This cross member ties two lengthwise webs to the side girders of a floor robot; one design must serve both ahead of and behind the drives, 600 a year. From the floor at the robot's middle, the webs are 9.53 mm thick, inner faces at x = ±215, slotted from the top down to z = 240; the girders' inner faces are at x = ±371.4, with 4.8 mm flanges under the deck (z = 302.5) running in to x = 305, each girder pushes up with 2.7 kN, side skirts at x = ±453 need backing against knocks, and a moving beam passes at x = 248 to 264, up to z = 180. Equipment needs M6 threads at x = ±35, z = 48; x = ±55 and ±165, z = 68; x = -115 and -25, z = 213 and 287; cable bundles pass above z = 220 and single leads at x = ±70, z = 189.

I cut this from 9.53 mm S235, the webs' own thickness. Slots from below, 10.13 mm wide and ending at z = 240, let it drop over the webs and stand square for welding.

Outside each web the plate becomes a wing with its lower edge at z = 186, 6 mm above the beam's highest point. Over the slot only 62.5 mm of depth is left. There 2,700 N x 147 mm gives 397 N m and, without counting the welds below, 64 MPa.

Beyond the beam a leg goes down to z = 37 and out to x = 451, so a dented skirt meets it after 2 mm. The top corners are notched round the girders' flanges.

Two 160 x 56 mm openings with 12 mm corners pass the bundles, and two 25 mm holes the single leads. Every plate gets all the M6 holes, so front and rear are one piece, and a few threads stay empty in each place.

CAD program (CadQuery, mm):

```python
"""Inner bulkhead, drawn flat as seen from the robot's front: x runs from the robot's middle to its left, y is the height z above the floor, and the thickness lies along the program's z."""

import cadquery as cq

SKIN = 1.9
MEDIUM = 4.76
PLATE = 9.53
HEAVY = 12.7
HEIGHT = 320
CORE_X = 380
BAND_MID = 250
DECK_LOW = HEIGHT - MEDIUM
FRAME_LOW, FRAME_TOP = 37, DECK_LOW - HEAVY
WEB_X = 215
GIRDER_X = CORE_X - 2 * SKIN
GIRDER_FLANGE_X = 305
INNER_X = GIRDER_X - MEDIUM
LAP_Z = 240
LAP_SLOT = PLATE + 0.6
WING_LOW = 186
LEG_X = 345
LEG_TIP_X = 451
LEG_TOP = 166
NOSE_TOP = 90
WAY_X, WAY_L, WAY_H, WAY_R, WAY_Z = 105, 160, 56, 12, 250
SMALL_WAY = 25
CHARGE_WAY_X = 70
CHARGE_WAY_Z = 189
DOCK_X = 110
DOCK_Z = 103
DOCK_SCREWS = [(-55, -35), (55, -35)]
GEAR_X = -70
GEAR_DOCK_SCREWS = (90, 74)
CHARGE_LOW = 33
CHARGE_SCREWS = (-35, 35)
CHARGE_SCREW_Z = CHARGE_LOW + 15
SIDES = (1, -1)  # left, right


def grid(centre, pitch):
    return [(centre[0] + i * pitch[0] / 2, centre[1] + j * pitch[1] / 2) for i in SIDES for j in SIDES]


def pair(centre, dx=0):
    return [(centre[0] + s * dx / 2, centre[1]) for s in SIDES]


def girder_notch():
    """Clears the side girder's top flange and its bend."""
    low = FRAME_TOP - MEDIUM
    return [(INNER_X, low - 6), (INNER_X - 6, low), (GIRDER_FLANGE_X - 1, low), (GIRDER_FLANGE_X - 1, FRAME_TOP)]


def bulkhead_outline(middle_low):
    gap = WEB_X + PLATE / 2 - LAP_SLOT / 2
    half = [(gap, middle_low), (gap, LAP_Z), (gap + LAP_SLOT, LAP_Z), (gap + LAP_SLOT, WING_LOW), (LEG_X - 15, WING_LOW), (LEG_X, WING_LOW - 15), (LEG_X, NOSE_TOP),
            (LEG_TIP_X - 55, FRAME_LOW), (LEG_TIP_X, FRAME_LOW), (LEG_TIP_X, LEG_TOP), (INNER_X, LEG_TOP), *girder_notch()]
    return half + [(-x, z) for x, z in half[::-1]]


cable_ways = (
    cq.Workplane("XY")
    .pushPoints(pair((0, WAY_Z), dx=2 * WAY_X))
    .rect(WAY_L, WAY_H)
    .extrude(PLATE)
    .edges("|Z")
    .fillet(WAY_R)
)

screws = (
    [(x, CHARGE_SCREW_Z) for x in CHARGE_SCREWS]
    + [(s * DOCK_X + x, DOCK_Z + y) for s in SIDES for x, y in DOCK_SCREWS]
    + grid((GEAR_X, BAND_MID), GEAR_DOCK_SCREWS)
)

bulkhead = (
    cq.Workplane("XY")
    .polyline(bulkhead_outline(FRAME_LOW))
    .close()
    .extrude(PLATE)
    .cut(cable_ways)
    .pushPoints(pair((0, CHARGE_WAY_Z), dx=2 * CHARGE_WAY_X))
    .circle(SMALL_WAY / 2)
    .cutBlind(PLATE)
    .pushPoints(screws)
    .circle(6 / 2)  # M6
    .cutBlind(PLATE)
)

result = bulkhead
```
